- **Job:** one of two legs under the narrow end of a panel-loading gantry. It also carries an emergency stop button.
- **Datum:** centre of the leg's lower end, z up.
- **Below:** a foot plate at z = 0. Bracing plates, 12 mm thick and 135 mm high, meet the outward and inward faces, centred 61 mm to each side.
- **Above:** a 240 × 150 mm flange at z = 1,961. Its M12 bolts, with 24 mm washers, are 99 mm outward and inward of centre.
- **Button box:** on the outward face, centred at z = 1,385. M5 screws at ±23 mm across and ±51 mm in height. Its cable comes from above, hidden from view, and leaves behind the box through a grommet for a 50 mm hole.
- **Load:** 2.5 kN down. In a hard stop, 1.5 kN outward, acting at z = 2,357.
- **Surroundings:** indoors, wood dust.
- **Quantity:** 30 a year.

The leg has to resist bending and hide a cable, so it is a square tube, 150 × 150 × 5 mm, sawn to 1,961 mm. Mild steel S235 welds readily to the foot and flange.

The bracing plates reach 67 mm from the centre. The tube's face is flat to 67.5 mm, so they land clear of the rounded corners. The washers start at 87 mm, 12 mm outside the tube.

The highest bending stress is just above the bracing: 1,500 N × 2,222 mm / 132,500 mm³ = 25 MPa. The 50 mm cable hole is much higher up, where the moment is less than half of that.

The box's four M5 holes are tapped straight into the 5 mm wall, which gives six turns of thread and needs no nuts inside a closed leg. All five holes are drilled in one jig before welding. Paint follows welding.

CAD program (build123d, mm):

```python
"""Stop post."""

from build123d import *

X, Y, Z = Vector(1, 0, 0), Vector(0, 1, 0), Vector(0, 0, 1)
SIDES = (-1, 1)
DOWN = (Align.CENTER, Align.CENTER, Align.MAX)
CUT = Mode.SUBTRACT


def four(dx, dy, x=0, y=0):
    return [(x + i * dx / 2, y + j * dy / 2) for i in SIDES for j in SIDES]


POST, POST_WALL = 150, 5      # wall
TUBE_CORNER = 1.5      # outer radius of EN 10210 tube, in walls
HEAD_Z = 2000
FOOT_T = 15
FLANGE_T = 12
POST_L = HEAD_Z - 2 * FLANGE_T - FOOT_T
GROMMET_D = 50
PANEL_Z = 1400
STOP_CASE = (76, 120, 50)


def at(x=0, y=0, z=0, up=Z, right=None):
    """A place, with the piece's z along up and its x along right."""
    return Location(Plane((x, y, z), x_dir=right if right is not None else Y if abs(up.X) > 0.9 else X, z_dir=up))


def drill(mouths, d, depth, up=Z):
    with Locations(*[at(*mouth, up=up) for mouth in mouths]):
        Cylinder(d / 2, depth, align=DOWN, mode=CUT)


def tube_section(w, h, wall, plane=Plane.XY):
    with BuildSketch(plane) as section:
        RectangleRounded(w, h, TUBE_CORNER * wall)
        RectangleRounded(w - 2 * wall, h - 2 * wall, (TUBE_CORNER - 1) * wall, mode=CUT)
    return section.sketch


def case_screws(case):
    return four(case[0] - 30, case[1] - 18)


STOP_POST_HOLES = {5: [(-POST / 2, y, PANEL_Z + v - FOOT_T) for y, v in case_screws(STOP_CASE)], GROMMET_D: [(-POST / 2, 0, PANEL_Z - FOOT_T)]}
holes = STOP_POST_HOLES
face = -X

with BuildPart() as post:
    extrude(tube_section(POST, POST, POST_WALL), POST_L)
    for d, mouths in holes.items():
        drill(mouths, d, POST_WALL, face)

result = post.part
```
